- Lies between a drone's battery pack and the metal tray under it. It stops the pack from sliding and keeps hard edges off the soft cells.
- Datum: the centre of the pack's place on the tray.
- Pack: 145 × 49 mm underneath, 700 g, held down by two straps.
- The tray is flat, with cut-outs under the pack.
- Two button-head screws stand up from the tray, 39 mm to each side of the centre and 5.8 mm toward the hub. Their heads are 5.7 mm across and 1.65 mm high.
- The straps pass through slots along both long sides, whose inner edges are 47 mm apart.
- It must stay on the tray when the pack is changed.
- 20 a year.

Two screw heads under a soft battery decide this piece. I cut it from 5 mm self-adhesive foam sheet, which stands 3.35 mm above the 1.65 mm heads before the pack presses on it. Two 8 mm holes clear the heads by more than 1 mm all round, so the foam lies flat.

At 140 × 46 mm it supports nearly the whole pack and bridges the tray's cut-outs. It also stays between the strap slots, with about half a millimetre to spare on each side. The 3 mm corner radii make the corners less likely to peel.

The adhesive side goes to the tray, so the pad stays there when a pack is lifted out. A laser cuts the outline and holes from the flat sheet, with no die to make for 20 a year.

The part in build123d (millimetres):

```python
"""Battery pad."""

import math
from build123d import *

ARMS = 8
SECTOR = 360 / ARMS
PILLAR_R = 102
PACK_AT = 100
PAD = (140, 46, 5)


def polar(r, angle):
    return r * math.cos(math.radians(angle)), r * math.sin(math.radians(angle))


PILLARS = [polar(PILLAR_R, a + b * SECTOR / 2) for a in (-90, 90) for b in (-1, 1)]

x, y = PILLARS[-1]
with BuildPart() as pad:
    with BuildSketch():
        RectangleRounded(*PAD[:2], 3)
        with Locations((x, y - PACK_AT), (-x, y - PACK_AT)):
            Circle(4, mode=Mode.SUBTRACT)  # round the heads of the pillar screws
    extrude(amount=PAD[2])

result = pad.part
```
